This is the main deck of a 7-inch quadcopter; everything else is built on it. Positions are in mm from the frame's centre, x across, y to the rear.

- Four arms lie against its underside, leaving at 30 degrees to x. A second 3 mm plate under the arms clamps them against this one and shares their bending. Each takes M3 screws from below at (±19, ±26) and (±9.5, ±4.5). Boards and wires crowd these places, so nothing can be held from above.
- M3 standoffs, 6 mm across, stand on top at (±15.5, -71.5), (±9.75, -38), (±9.75, 31) and (±9.75, 85). The middle four screws also pass through the arms and help set their angle.
- Circuit boards: four upright M3 screws on a 30.5 mm square centred at y = -3.5. They must stay put when the board nuts are undone.
- Video transmitter: M2 screws on a 20 mm square centred at y = 63.5.
- Two camera side plates, 2.5 mm thick, centred at x = ±10.75, each with a tab 8 mm long and 2.2 mm deep at y = -72.
- Each arm brings up to 2.3 N m of bending.
- Low cost and mass; 10,000 a year.

Every interface lies in one plane, so this is a flat piece routed from 3 mm phenolic laminate, which is cheap and doesn't conduct under the boards.

Nothing can be held from above at the arm screws, and the board screws must stay put. Their twelve holes are 4.2 mm, for broaching M3 nuts pressed in from the top, where the pull of the arm screws seats each nut's collar. The four standoff holes that help set the arms' angle are close, at 3.1 mm; the other standoff holes are 3.2 mm.

The outline is about 178 mm long. It widens at the four arm roots, where its edge crosses each arm squarely, and narrows to 29 mm behind the camera. Three rounded windows, 10 mm wide, take out mass. The camera slots are 2.6 mm wide for a snug fit, with a relief in each corner because a round cutter can't leave a square one. The tail has no holes for cable ties: nothing is tied there, and the quadcopter's 2.5 mm ties wouldn't pass a 2.2 mm hole like the video transmitter's.

The part in CadQuery (millimetres):

```python
"""Middle plate."""

import math
import cadquery as cq

QUADRANTS = [(-1, -1), (1, -1), (1, 1), (-1, 1)]  # front right, front left, rear left, rear right
PLATE_T = 3
CHEEK_T = 2.5
M2_CLEAR, M3_CLEAR = 2.2, 3.2
NUT_HOLE = 4.2
M3_CLOSE = 3.1  # for the middle four standoff screws, which help set the arms' angle
STACK_Y, STACK_PITCH = -3.5, 30.5  # the 30.5 mm M3 square of flight stacks
POST_X, POST_SPAN, TAIL_Y = 9.75, 69, 85
NOSE_X, NOSE_Y = 15.5, -71.5
FRONT_POST_Y, REAR_POST_Y = STACK_Y - POST_SPAN / 2, STACK_Y + POST_SPAN / 2
ROOT_NUT = (19, 26)
TONGUE_NUT = (9.5, 4.5)  # each root runs on as a tongue under the stack; the screw at its end keeps the arm from swinging
VTX_Y, VTX_PITCH = 63.5, 20  # the 20 mm M2 square of video transmitters


def pair(x, y):
    return [(-x, y), (x, y)]


def square(pitch, y=0):
    return [(sx * pitch / 2, y + sy * pitch / 2) for sx, sy in QUADRANTS]


NOSE_POSTS, TAIL_POSTS = pair(NOSE_X, NOSE_Y), pair(POST_X, TAIL_Y)
FRONT_POSTS, REAR_POSTS = pair(POST_X, FRONT_POST_Y), pair(POST_X, REAR_POST_Y)
ROOT_NUTS = [(sx * x, sy * y) for x, y in (ROOT_NUT, TONGUE_NUT) for sx, sy in QUADRANTS]
STACK_HOLES, VTX_HOLES = square(STACK_PITCH, STACK_Y), square(VTX_PITCH, VTX_Y)
NOSE_EDGE = [(6.5, -84, 3), (10, -88.5, 2.5), (15.5, -84.5, 8), (19.5, -75.5, 10), (19.5, -68, 5)]
ROOT_EDGE = [(20, 18, 6), (26.5, 31, 1.5), (19, 44, 2)]  # from the waist round one arm root
MIDDLE_TAIL = [(15.5, 46, 2), (15.5, 59, 2), (18, 62, 2), (18, 73, 10), (15.5, 85, 4), (13.5, 90.5, 3)]
MIDDLE_NECK = [(14.5, -61, 4), (14.5, -46, 2)]
MIDDLE_WINDOWS = [(-55, 10, 16), (STACK_Y, 10, 16), (65, 10, 20)]  # y, width, length
WINDOW_R = 4.5
CAMERA_W = 19
CHEEK_X = (CAMERA_W + CHEEK_T) / 2
TAB_L = 8
TAB_PLAY = 0.1
SLOT_RELIEF = 1.6
LOWER_TAB_Y = -72


def outline(corners):
    """A closed wire through corners (x, y, radius), each rounded with its radius."""
    turns = []
    for before, corner, after in zip([corners[-1], *corners], corners, [*corners[1:], corners[0]]):
        at, radius = cq.Vector(*corner[:2]), corner[2]
        back, ahead = (cq.Vector(*before[:2]) - at).normalized(), (cq.Vector(*after[:2]) - at).normalized()
        half = back.getAngle(ahead) / 2
        reach = radius / math.tan(half)
        turns.append((at + back * reach, at + (back + ahead).normalized() * (radius / math.sin(half) - radius), at + ahead * reach))
    here = turns[0][0]
    path = cq.Workplane("XY").moveTo(here.x, here.y)
    for start, middle, end in turns:
        if (start - here).Length > 1e-6:
            path = path.lineTo(start.x, start.y)
        path = path.threePointArc((middle.x, middle.y), (end.x, end.y))
        here = end
    return path.close()


def flip_x(corners):
    return [(-x, y, r) for x, y, r in reversed(corners)]


def flip_y(corners):
    return [(x, -y, r) for x, y, r in reversed(corners)]


def symmetric(half):
    return outline(half + [c for c in flip_x(half) if c[0]])


def tab_slot():
    """Snug on a tab of the camera plates, with a relief for the cutter in each corner."""
    side, end, r = (CHEEK_T + TAB_PLAY) / 2, (TAB_L + TAB_PLAY) / 2, SLOT_RELIEF / 2
    corner = [(side, end - 2 * r, 0.3), (side + r + 0.3, end - 2 * r, r), (side + r + 0.3, end, r)]
    return symmetric(flip_y(corner) + corner).extrude(PLATE_T)


plate = symmetric(NOSE_EDGE + MIDDLE_NECK + flip_y(ROOT_EDGE) + ROOT_EDGE + MIDDLE_TAIL).extrude(PLATE_T)

for y, width, length in MIDDLE_WINDOWS:
    window = (
        cq.Workplane("XY")
        .box(width, length, PLATE_T, centered=(True, True, False))
        .edges("|Z")
        .fillet(WINDOW_R)
    )
    plate = plate.cut(window.translate((0, y, 0)))

plate = (
    plate.faces(">Z")
    .workplane(origin=(0, 0, 0))
    .pushPoints(NOSE_POSTS + TAIL_POSTS)
    .hole(M3_CLEAR)
    .pushPoints(FRONT_POSTS + REAR_POSTS)
    .hole(M3_CLOSE)
    .pushPoints(ROOT_NUTS + STACK_HOLES)
    .hole(NUT_HOLE)
    .pushPoints(VTX_HOLES)
    .hole(M2_CLEAR)
)

for x, y in pair(CHEEK_X, LOWER_TAB_Y):
    plate = plate.cut(tab_slot().translate((x, y, 0)))

result = plate
```
